Front plate of a server power supply. It holds the fan, mains inlet, lamp and handle, and ties them to the case.

- Datum, mm: x from the left side, y inwards from the plate's outer face, z up from the underside. Room: 68 x 40.4.
- Fan: 40 square, 28 deep, centre x 22, z 20.2, front at y 2.5, holes on a 32 square. Its rubber mounts need 5.5 holes in 0.8 sheet. Fingers must stay out, air must pass, and a 21 label sits in front of the hub.
- Snap-in inlet: body 19.2 x 26.8, centre x 56.4, z 16.2.
- Lamp holder: 4.4 hole at x 48.5, z 35.8.
- Handle: 2.2 screws from behind at x 4.5 and 39.5, z 18.7; pull 150 N. Its locating key fills x 41.2 to 43.3, z 23.2 to 24.7.
- Latch arm: crosses at z 37.4 to 38.2, x 56.3 to 67.1, and must stop after moving 2.9 left.
- Base: screw holes in the left wall (inner face x 0.8) at y 34.5, z 11 and 19, and in the floor (top z 0.8) at x 56, y 20. M3 thread in a web (right face x 45.6) at y 12.5, z 18.7.
- Cover: screw hole in the right wall (inner face x 67.2) at y 7.3, z 33. From y 31 back, its skirt lies against the left wall's inner face, from z 29 up.
- 200,000 yearly.

One stamping in 0.8 galvanised DX51D does all of this, because every neighbour can be reached by a folded tab. A flange runs back past the fan to the left wall's screws. A foot steps up by one sheet thickness onto the floor. An ear over the inlet reaches the cover. The web is folded out of the inlet's opening, so it uses metal that would be scrap.

In front of the fan, four curved spokes 1.3 wide carry a 21.6 disc for the label. The windows measure at most 9.3 from disc to rim, which lets in only the tapered tip of a 12 mm test finger.

The handle's screws sit on small lands that reach into the fan window. The right one is 5.3 from the web's bend, so half the pull, 75 N, bends the sheet there to near its yield. That spot needs a pull test.

The top right corner is notched down to z 36.8 for the latch arm, and the notch's end at x 53.4 is the arm's stop. Openings close to the flange and foot are pierced after bending, so that they stay true.

The part in CadQuery (millimetres):

```python
"""Fan plate."""

import math
import cadquery as cq

WIDTH, HEIGHT, PLATE_HEIGHT = 68, 39.3, 40.4
T, BEND_R = 0.8, 0.8
BEND = T + BEND_R
RELIEF = 1.2
COLLAR_D = 3.8
COLLAR_H = 1
SINK_D = 4.6
CLEAR_D = 3.4
FLANGE_DEPTH, FLANGE_Z = 38.5, (3, 28)  # the fan plate's flange inside the left wall
WEB_X, WEB_Y, WEB_Z = 45.6, (7, 18), (8, 28.5)  # lapped webs between fan and inlet
FOOT_X, FOOT_Y, JOGGLE_Y, JOGGLE = (47, 65), (3.2, 24), 4.6, 30  # the plate's foot steps up onto the floor
EAR_Y, EAR_Z = (3.6, 11), (29.7, 32.3)  # ties the plate's corner over the inlet to the cover
FLANGE_SCREWS = [(34.5, z) for z in (11, 19)]  # behind the fan
EAR_SCREW, FOOT_SCREW = (7.3, 33), (sum(FOOT_X) / 2, 20)
FAN_DEPTH = 28
FAN_HOLES = 32
FAN_X, FAN_Y, FAN_Z = 22, 2.5, PLATE_HEIGHT / 2
FAN_BAY = (43.5, FAN_Y + FAN_DEPTH + 0.5)  # floor and cover are cut away for the fan
FAN_SCREWS = [(FAN_X + i * FAN_HOLES / 2, FAN_Z + k * FAN_HOLES / 2) for i in (-1, 1) for k in (-1, 1)]
WINDOW_R, WINDOW_FLATS, DISC_R, BOSS_R = 20.1, 37.2, 10.8, 4.3
SPOKE_CENTRE, SPOKE_R, SPOKE_WIDTH = (-11, 14.5), 23, 1.3
GROMMET_HOLE = 5.5
INLET_X = 56.4
INLET_Z = 16.2
INLET_BODY = (19.2, 26.8, 16.5)
LAMP_X = 48.5
LAMP_Z = 35.8
HOLDER_HOLE = 4.4
HANDLE_Z = 18.7
HANDLE_SCREW_X = 17.5
HANDLE_SCREW = (2.2, 8)
KEY_X, KEY_Z = (41, 43.5), (23, 25.6)  # notch for the key on the handle's right root
NOTCH_X, NOTCH_Z = 53.4, 36.8


def outline(*corners):
    """A face through corners (u, v) or (u, v, radius)."""
    points = [c[:2] for c in corners]
    face = cq.Sketch().polygon(points + points[:1])
    for u, v, radius in (c for c in corners if len(c) == 3):
        face = face.vertices(cq.selectors.NearestToPointSelector((u, v, 0))).fillet(radius).reset()
    return face


def bend(corner, leg, other_leg, length, radius=BEND_R, t=T):
    """A square bend in sheet. Its legs leave the outer corner; it runs along leg x other_leg."""
    r = radius + t
    outer, inner = r - r * math.sqrt(0.5), r - radius * math.sqrt(0.5)
    return (
        cq.Workplane(cq.Plane(corner, leg, leg.cross(other_leg)))
        .moveTo(r, 0)
        .threePointArc((outer, outer), (0, r))
        .lineTo(t, r)
        .threePointArc((inner, inner), (r, t))
        .close()
        .extrude(length)
    )


def collars(plate, plane, origin, points, length):
    """Extruded collars, tapped M3, behind the sheet."""
    outside = cq.Workplane(plane, origin=origin).pushPoints(points).circle(COLLAR_D / 2).extrude(length)
    thread = cq.Workplane(plane, origin=origin).pushPoints(points).circle(1.5).extrude(length)
    return plate.union(outside).cut(thread)


X, Y, Z = cq.Vector(1, 0, 0), cq.Vector(0, 1, 0), cq.Vector(0, 0, 1)
WEB_SCREW = (sum(WEB_Y) / 2, HANDLE_Z)


def fan_windows():
    """Four windows between curved spokes, about the fan's axis."""
    spoke = (
        cq.Sketch()
        .push([SPOKE_CENTRE])
        .circle(SPOKE_R + SPOKE_WIDTH / 2)
        .circle(SPOKE_R - SPOKE_WIDTH / 2, mode="s")
        .reset()
        .push([(WINDOW_R / 2, WINDOW_R / 2)])
        .rect(WINDOW_R, WINDOW_R, mode="i")
        .reset()
        .push([(FAN_HOLES / 2, FAN_HOLES / 2)])
        .circle(BOSS_R)
        .reset()
        .clean()
    )
    windows = cq.Sketch().circle(WINDOW_R).rect(WINDOW_FLATS, WINDOW_FLATS, mode="i").circle(DISC_R, mode="s")
    for angle in (0, 90, 180, 270):
        windows = windows.face(spoke, angle=angle, mode="s")
    inside = WINDOW_FLATS / 2 - 0.1
    return (
        windows.clean()
        .vertices(cq.selectors.BoxSelector((-inside, -inside, -1), (inside, inside, 1)))
        .fillet(0.5)
        .reset()
    )


bay_x, bay_y = FAN_BAY
left, web_root, ear_root = T + BEND, WEB_X + T - BEND, WIDTH - T - BEND
cut_w, cut_h = INLET_BODY[0] + 0.2, INLET_BODY[1] + 0.2
run, lead = T / math.tan(math.radians(JOGGLE)), T * math.tan(math.radians(JOGGLE / 2))

sheet = (
    outline((left, 0, 0.5), (bay_x - RELIEF, 0, 0.5), (bay_x - RELIEF, BEND), (WIDTH, BEND), (WIDTH, EAR_Z[1] - RELIEF, 0.5), (ear_root, EAR_Z[1] - RELIEF), (ear_root, NOTCH_Z),
            (NOTCH_X, NOTCH_Z, 0.5), (NOTCH_X, HEIGHT, 0.5), (bay_x - 1, HEIGHT, 0.5), (bay_x - 1, PLATE_HEIGHT, 0.5), (left, PLATE_HEIGHT, 0.8))
    .push([(bay_x - RELIEF / 2, BEND), (web_root, WEB_Z[0] - RELIEF / 2), (web_root, WEB_Z[1] + RELIEF / 2), (ear_root, EAR_Z[1] - RELIEF / 2)])
    .circle(RELIEF / 2, mode="s")
    .reset()
    .push([(FAN_X, FAN_Z)])
    .face(fan_windows(), mode="s")
    .reset()
    .push([(FAN_X + side * HANDLE_SCREW_X, HANDLE_Z) for side in (-1, 1)])  # seats for the handle
    .rect(4, 5.6)
    .clean()
    .circle(HANDLE_SCREW[0] / 2 + 0.1, mode="s")
    .reset()
    .face(outline((KEY_X[0] - 2, KEY_Z[0]), (KEY_X[1], KEY_Z[0], 0.4), (KEY_X[1], KEY_Z[1], 0.4), (KEY_X[0] - 2, KEY_Z[1])), mode="s")
    .push(FAN_SCREWS)
    .circle(GROMMET_HOLE / 2, mode="s")
    .reset()
    .push([(LAMP_X, LAMP_Z)])
    .circle(HOLDER_HOLE / 2, mode="s")
    .reset()
    .push([(INLET_X, INLET_Z)])
    .face(cq.Sketch().rect(cut_w, cut_h).vertices().fillet(0.5).reset(), mode="s")
    .reset()
    .push([(web_root + BEND, sum(WEB_Z) / 2)])  # the web is folded out of the inlet's opening
    .rect(2 * BEND, WEB_Z[1] - WEB_Z[0] + 2 * RELIEF, mode="s")
    .reset()
    .clean()
)
plate = cq.Workplane("XZ").placeSketch(sheet).extrude(-T)

for x, corners in (
    (T, [(BEND, FLANGE_Z[0]), (FLANGE_DEPTH, FLANGE_Z[0], 1), (FLANGE_DEPTH, FLANGE_Z[1], 1), (bay_y - 1, FLANGE_Z[1], 1), (bay_y - 1, HEIGHT, 1), (BEND, HEIGHT)]),  # flange
    (WEB_X, [(BEND, WEB_Z[0]), (WEB_Y[1], WEB_Z[0], 1), (WEB_Y[1], WEB_Z[1], 1), (BEND, WEB_Z[1])]),  # web
    (WIDTH - 2 * T, [(BEND, EAR_Z[1]), (EAR_Y[0], EAR_Z[1], 0.5), (EAR_Y[0], EAR_Z[0], 1), (EAR_Y[1], EAR_Z[0], 1), (EAR_Y[1], NOTCH_Z, 1), (BEND, NOTCH_Z)]),  # ear
):
    plate = plate.union(cq.Workplane("YZ", origin=(x, 0, 0)).placeSketch(outline(*corners)).extrude(T))

plate = (
    plate.union(bend((T, 0, FLANGE_Z[0]), X, Y, HEIGHT - FLANGE_Z[0]))
    .union(bend((WEB_X + T, 0, WEB_Z[0]), Y, -X, WEB_Z[1] - WEB_Z[0]))
    .union(bend((WIDTH - T, 0, EAR_Z[1]), Y, -X, NOTCH_Z - EAR_Z[1]))
    .union(bend((bay_x, 0, 0), Y, Z, WIDTH - bay_x))
    .union(cq.Workplane(origin=(bay_x, BEND, 0)).box(WIDTH - bay_x, FOOT_Y[0] - BEND, T, centered=False))
)

foot = outline((FOOT_Y[0], 0), (JOGGLE_Y, 0, BEND), (JOGGLE_Y + run, T, BEND_R), (FOOT_Y[1], T), (FOOT_Y[1], 2 * T),
               (JOGGLE_Y + run - lead, 2 * T, BEND), (JOGGLE_Y - lead, T, BEND_R), (FOOT_Y[0], T))
plate = plate.union(cq.Workplane("YZ", origin=(FOOT_X[0], 0, 0)).placeSketch(foot).extrude(FOOT_X[1] - FOOT_X[0]))
plate = (
    plate.edges("|Z")
    .edges(cq.selectors.BoxSelector((0, FOOT_Y[0] - 0.01, 0), (WIDTH + 1, FOOT_Y[1] + 0.01, 2 * T)))
    .fillet(0.5)
)

plate = (
    plate.copyWorkplane(cq.Workplane("YZ", origin=(WEB_X + T, 0, 0)))
    .pushPoints([WEB_SCREW])
    .cskHole(CLEAR_D, SINK_D, 90, T)
)
plate = collars(plate, "YZ", (T, 0, 0), FLANGE_SCREWS, T + COLLAR_H)
plate = collars(plate, "YZ", (WIDTH - T, 0, 0), [EAR_SCREW], -(T + COLLAR_H))
plate = collars(plate, "XY", (0, 0, T), [FOOT_SCREW], T + COLLAR_H)

result = plate
```
